A hand-held dispenser must show when its syringe holds less than one largest dose. This flag rides on the filling link and is seen through a slot in the white neck.

Heights are from the link's lower end with the syringe empty, depths from the link's rear face.

- The slot is 6.6 mm wide and ends 8.3 mm up. The flag stands wholly in it once 5 mm of the 52 mm stroke is left.
- It is fitted by hand through the slot.
- Link: 2 mm thick, with a fork 3 mm wide, open below and closed 2.9 mm up. Its front face is bevelled for the lowest 1.7 mm.
- Collar in front: pocket 4 mm wide, 0.9 to 2.9 mm up, with its floor at 4.5 mm. Drawn down for service, the collar takes the flag along.
- A locking tab, 4.6 to 7.6 mm up, stays reachable.
- The neck's wall is 3.4 mm behind the link.
- A 30 N purging push may pass through the flag.
- 4 to 40 °C, ethanol wiping; 10,000 a year.

The height of the top edge is what gives the warning. With 5 mm of stroke left it must be level with the slot's end, so it sits 8.3 − 5 = 3.3 mm above the link's lower end. That also leaves the locking tab uncovered.

The flag is moulded in red polypropylene, which stands ethanol and bends well at the snaps. The plate is 6.4 mm wide, so it fills the slot and still passes through it with 0.1 mm each side. Two feet hold it 1.2 mm off the link, closer to the slot.

Two prongs spring 0.35 mm each through the fork and catch on its front face. At 0.8 mm thick and 3.2 mm long they strain 1.5 × 0.8 × 0.35/3.2² = 4%, once. They run on 2 mm past the catch into the collar's pocket. This keeps the flag from dropping out of the open fork, and lets the collar draw it out for service.

If the prongs took the whole purging push, their shear would be 30/(2 × 0.8 × 1.8) = 10 MPa.

The model, in FreeCAD:

```python
"""Warning flag.

X points up and Z to the rear. The origin is 1.9 mm above the link's lower end and 1.2 mm behind its rear face.
In the constants, heights (_Z) are above the syringe nozzle's tip, with the link's lower end at 133.7, and depths (_X) are from the syringe's axis.
"""

import FreeCAD as App
import Part
from FreeCAD import Vector

STEP_MAX = 5
ACCESS_HALF, ACCESS_Z = 3.3, 142
FLAG_HOOKS = (3, 1.8)
FLAG_X, FLAG_Z, FLAG_L, FLAG_T = 15.2, 135.6, 4, 1
LINK_X = 12
LINK_T = 2


def prism(points, half):
    """An outline in YZ drawn out to both sides of its plane."""
    outline = [Vector(-half, y, z) for y, z in points]
    face = Part.Face(Part.makePolygon(outline + outline[:1]))
    return face.extrude(Vector(2 * half, 0, 0))


def block(x, y, z):
    """A box between limits; a single y stands for both sides."""
    y = y if isinstance(y, tuple) else (-y, y)
    return Part.makeBox(x[1] - x[0], y[1] - y[0], z[1] - z[0], Vector(x[0], y[0], z[0]))


def both(solid):
    """A feature and its twin on the other side."""
    return [solid, solid.mirror(Vector(0, 0, 0), Vector(0, 1, 0))]


def hooks(span, width, grip, thick=0.8, lead=0.9):
    """Two snap hooks under z = 0, for a hole that is span wide in Y."""
    y = span / 2 - 0.05
    return both(prism([(y - thick, 0), (y - thick, -grip - lead), (y - 0.2, -grip - lead), (y + 0.4, -grip), (y, -grip), (y, 0)], width / 2))


top, half = ACCESS_Z - STEP_MAX - FLAG_Z, ACCESS_HALF - 0.1
flag = block((top - FLAG_L, top), half, (0, FLAG_T))
feet = both(block((-top, top), (half - 0.75, half), (LINK_X + LINK_T - FLAG_X, 0)))  # feet on the link
catch = hooks(*FLAG_HOOKS, FLAG_X - LINK_X, lead=2)  # catch on the front of the link's fork, and come free with the collar

result = flag.multiFuse(feet + catch).removeSplitter()
Part.show(result)
```
